A robot's wrist hangs from the end of its upper arm and rocks about this shaft. All positions are along the shaft from the arm's middle plane.

- The arm's end is cast aluminium, from -62 to +62 mm, with a 52 mm bore. Its left mouth is widened to 70 mm, 4 mm deep.
- The wrist's fork carries two tapered roller bearings, 50 mm bore, from 80 to 100 mm on either side. Loose spacers fill the gaps to the arm.
- On each side a disc with an M12 screw clamps bearing and spacer. It must bear on the bearing at ±100 mm.
- The shaft must sit in the arm without play and stay there while bearings are changed, yet it must be removable without damage to the casting.
- Load: up to 20 kN at each bearing in a crash.
- Build rate: 400 a year.

To sit without play, the shaft is shrunk in: its seat is 52.08 mm in a 52 mm bore. An arm warmed by 80 °C opens by 52 × 21.5e-6 × 80 = 0.089 mm, and chilling the shaft gives the rest of the clearance.

It goes in from the left until a 68 mm collar, 4 mm thick, lands in the widened mouth. The journals are 49.96 mm, so the leading one passes through the bore, and spacers and bearings slide on afterwards. Each end stops at 98.5 mm, 1.5 mm short, so the discs clamp the bearings. Both ends are tapped M12.

For removal, the left thread's hole is drilled on to a 3 mm cross hole and a groove round the seat. Oil pumped in there lifts the casting off the steel. The shaft leaves to the left, so groove and cross hole lie at +20 mm, a third of the seat from its right end, and the left hole is drilled 121.5 mm deep. The pressure then holds for 76 mm, and the last 41 mm are pressed out without a pause on the oil that remains. A groove at -14 mm would come out of the bore after 42 mm and lose the pressure with 75 mm of seat still tight and able to score the casting.

In a crash each journal bends with 20 kN × 28 mm = 560 N m, or 46 MPa. Heat-treated 42CrMo4, turned and ground, takes that easily.

CAD program (build123d, mm):

```python
"""Wrist shaft."""

import math
from collections import namedtuple
from build123d import *

UPPER_ARM = 1400
SLIP = 0.04  # comes off a spigot or pin
SHRINK = 0.08  # goes onto the shaft's seat; the arm's end is warmed and the shaft chilled to go in
END_GAP = 1.5  # a shaft ends this short, so that its end plate clamps what is on it
PITCH = {3: 0.5, 4: 0.7, 5: 0.8, 6: 1, 8: 1.25, 10: 1.5, 12: 1.75, 16: 2, 20: 2.5}
TAP_DRILL = {3: 2.5, 4: 3.3, 5: 4.2, 6: 5, 8: 6.8, 10: 8.5, 12: 10.2, 16: 14, 20: 17.5}
DRILL_POINT = 140


def corners(x, y, centre=(0, 0)):
    return [(centre[0] + i * x, centre[1] + j * y) for i, j in ((1, 1), (-1, 1), (-1, -1), (1, -1))]


WRIST_BEARING = (50, 80, 20)
WRIST_FOOT = (68, 3)
END_THREAD = 24
NOSE_HALF = 62
WRIST_HALF = 100
Shaft = namedtuple("Shaft", "at seat collar half steps")  # steps: the journals' diameters, and where they end
WRIST_SHAFT = Shaft((UPPER_ARM, 0), 52, WRIST_FOOT[0], NOSE_HALF, [(WRIST_BEARING[0], WRIST_HALF)])
COLLAR = 4
SEAT_LEAD = 2
OIL_Z = 20  # a third of the seat from its right end: the shaft leaves to the left, and the groove stays in the bore for longer
OIL_GROOVE = (4, 0.8)
OIL_HOLE = 3


def half_section(*points):
    """The face to revolve about z, through points (radius, z); a third number chamfers that corner."""
    outline = []
    for before, point, after in zip(points[-1:] + points[:-1], points, points[1:] + points[:1]):
        here = Vector(point[0], 0, point[1])
        ways = [(Vector(other[0], 0, other[1]) - here).normalized() for other in (before, after)]
        outline += [here + way * point[2] for way in ways] if len(point) > 2 else [here]
    return Face(Wire.make_polygon(outline))


def point_depth(diameter, point=DRILL_POINT):
    return diameter / 2 / math.tan(math.radians(point / 2))


def drill_depth(size, depth):
    """A blind thread is drilled three pitches deeper."""
    return depth + 3 * PITCH[size]


def thread(size, depth, through=False, deep=None):
    """A tapped hole below the location: blind, through, or drilled on to deep."""
    core, deep = TAP_DRILL[size], deep or drill_depth(size, depth)
    below = [(0, -depth)] if through else [(core / 2, -depth), (core / 2, -deep), (0, -deep - point_depth(core))]
    BasePartObject(Solid.revolve(half_section((0, 1), (size / 2, 1), (size / 2, -depth), *below), 360, Axis.Z), mode=Mode.SUBTRACT)


def drilled(diameter, depth, over=0, point=DRILL_POINT):
    """A drilled hole below the location, which ends in the drill's point."""
    r = diameter / 2
    BasePartObject(Solid.revolve(half_section((0, over), (r, over), (r, -depth), (0, -depth - point_depth(diameter, point))), 360, Axis.Z), mode=Mode.SUBTRACT)


def top(z, at=(0, 0)):
    return Plane((*at, z))


def under(z, at=(0, 0)):
    """A plane that looks down; its y runs the other way."""
    return Plane((*at, z), x_dir=(1, 0, 0), z_dir=(0, 0, -1))


def tops(z, points):
    return Locations(*[top(z, p) for p in points])


def unders(z, points):
    return Locations(*[under(z, p) for p in points])


def facing_x(x, y=0, z=0, way=1):
    return Plane((x, y, z), x_dir=(0, way, 0), z_dir=(way, 0, 0))


def turned(*points):
    with BuildPart() as piece:
        revolve(half_section(*points), Axis.Z)
    return piece.part


def shaft_blank(pin):
    """From the left: journal, collar, the seat that is shrunk in, and the right journals."""
    (left, end), seat, z = pin.steps[0], (pin.seat + SHRINK) / 2, pin.half - 1
    points = [(0, END_GAP - end), ((left - SLIP) / 2, END_GAP - end, 1), ((left - SLIP) / 2, -pin.half), (pin.collar / 2, -pin.half, 0.3), (pin.collar / 2, COLLAR - pin.half, 0.3),
              (seat, COLLAR - pin.half), (seat, z - SEAT_LEAD)]
    for diameter, end in pin.steps:
        points += [((diameter - SLIP) / 2, z), ((diameter - SLIP) / 2, end - END_GAP, 1)]
        z = end - END_GAP
    return turned(*points, (0, z))


def oil_way(pin):
    """How deep the left end is drilled, and the mouth of the cross hole in the oil groove."""
    return pin.steps[0][1] - END_GAP + OIL_Z + OIL_HOLE, facing_x(pin.seat / 2, 0, OIL_Z)


pin = WRIST_SHAFT

(deep, mouth), (width, depth), r = oil_way(pin), OIL_GROOVE, pin.seat / 2
with BuildPart() as piece:
    add(shaft_blank(pin))
    revolve(half_section(*[(x, OIL_Z + z) for x, z in corners(depth, width / 2, (r, 0))]), Axis.Z, mode=Mode.SUBTRACT)
    with tops(pin.steps[-1][1] - END_GAP, [(0, 0)]):
        thread(12, END_THREAD)
    with unders(END_GAP - pin.steps[0][1], [(0, 0)]):
        thread(12, END_THREAD, deep=deep)
    with Locations(mouth):
        drilled(OIL_HOLE, r)

result = piece.part
```
